When a drone is folded for the road, each arm's tube lies in a metal cradle on the neighbouring arm. Your part goes between the two. It has to let the tube in sideways by hand, hold it against shaking, and keep the metal off the carbon.

Take the stowed tube's axis as the datum. The tube is 63 mm outside. The cradle is a trough round that axis with a 37 mm radius, open to one side. From the axis its jaws run on for 35 mm towards the opening and spread to 40 mm from the centreline. It is 68 mm long along the tube. An arm weighs about 10.5 kg, and its hinge carries the other end.

Expect sun, pesticide and daily hosing. Each aircraft has four cradles, so we need 1,200 a year.

The part must yield, grip and spring back, which points to rubber. EPDM stands sun and water. The shape is the same all along the tube, so it is cut by laser from 12 mm sheet and needs no mould.

It is a horseshoe, glued into the trough. The outside follows the 37 mm radius and the spreading jaws. The bore is 63.6 mm, so the tube lies free once it is in, on 5.2 mm of rubber.

Just past the axis the mouth narrows to about 60 mm. Each lip has to give by some 1.3 mm as the 63 mm tube goes through, and that makes the clip. Beyond it the lips open to 72 mm to guide the tube in, and they end 7 mm inside the jaws' tips. Only 12 mm of the 68 mm cradle is lined, to keep the push light. The push and the grip on the road are to be tried.

CAD program (build123d, mm):

```python
"""Cradle liner."""

from math import hypot, radians, sin, tan
from build123d import *

TUBE_D = 63
CRADLE_CENTRE = 63
CRADLE_R = 37
CRADLE_REACH = 98
LINER_T = 12
LINER_MOUTH = 60
CUT = Mode.SUBTRACT
Z = Vector(0, 0, 1)
BOTH = (-1, 1)


def outline(corners, on=Plane.XY):
    """A polygon; a third number rounds that corner."""
    points = [Vector(*c[:2]) for c in corners]
    if sum(a.cross(b).Z for a, b in zip(points, points[1:] + points[:1])) < 0:
        return outline(corners[::-1], on)
    runs = []
    for k, (corner, at) in enumerate(zip(corners, points)):
        back, ahead = (points[k - 1] - at).normalized(), (points[(k + 1) % len(points)] - at).normalized()
        half, r = radians(back.get_angle(ahead)) / 2, sum(corner[2:])
        runs.append([at + back * r / tan(half), at + (back + ahead).normalized() * r * (1 / sin(half) - 1), at + ahead * r / tan(half)] if r else [at])
    with BuildSketch(on) as sketch:
        with BuildLine():
            for run, following in zip(runs, runs[1:] + runs[:1]):
                if len(run) > 1:
                    ThreePointArc(*run)
                Line(run[-1], following[0])
        make_face()
    return sketch.sketch


def span(x0, x1, y0, y1, mode=Mode.ADD):
    with Locations(((x0 + x1) / 2, (y0 + y1) / 2)):
        Rectangle(abs(x1 - x0), abs(y1 - y0), mode=mode)


def past_bend(start, end, angle, t):
    """The plane of a flange that leaves to the left of an edge; the inner radius is one thickness."""
    edge = Plane((*start, 0), x_dir=(end[0] - start[0], end[1] - start[1], 0), z_dir=Z).location
    centre = 2 * t if angle > 0 else -t
    return edge, centre, edge * Pos(0, 0, centre) * Rot(angle, 0, 0) * Pos(0, 0, -centre)


def fold(panel, t, at=Location()):
    """Sheet metal: a panel is a sketch and its flanges, each (start, end, angle, panel)."""
    sketch, flanges = panel
    extrude(at * sketch, t)
    for start, end, angle, flange in flanges:
        edge, centre, beyond = past_bend(start, end, angle, t)
        length = hypot(end[0] - start[0], end[1] - start[1])
        root = outline([(0, 0), (length, 0), (length, t), (0, t)], Plane.XZ)
        hinge = Plane(at * edge * Pos(0, 0, centre))
        revolve(at * edge * root, Axis(hinge.origin, hinge.x_dir * (1 if angle > 0 else -1)), abs(angle))
        fold(flange, t, at * beyond)


def liner_panel():
    """A rubber horseshoe whose mouth is narrower than the tube."""
    neck, flare = ((TUBE_D / 2) ** 2 - (LINER_MOUTH / 2) ** 2) ** 0.5, 3 / (CRADLE_REACH - CRADLE_CENTRE)
    with BuildSketch() as sketch:
        Circle(CRADLE_R)
        span(0, CRADLE_R, -CRADLE_R, CRADLE_R, CUT)
        for level in BOTH:
            add(outline([(0, 0), (neck, level * LINER_MOUTH / 2), (28, level * (CRADLE_R - 1)), (28, level * (CRADLE_R + 28 * flare)), (0, level * CRADLE_R)]))
        Circle(TUBE_D / 2 + 0.3, mode=CUT)
    return sketch.sketch, []


panel = liner_panel()
t = LINER_T

with BuildPart() as part:
    fold(panel, t)

result = part.part
```
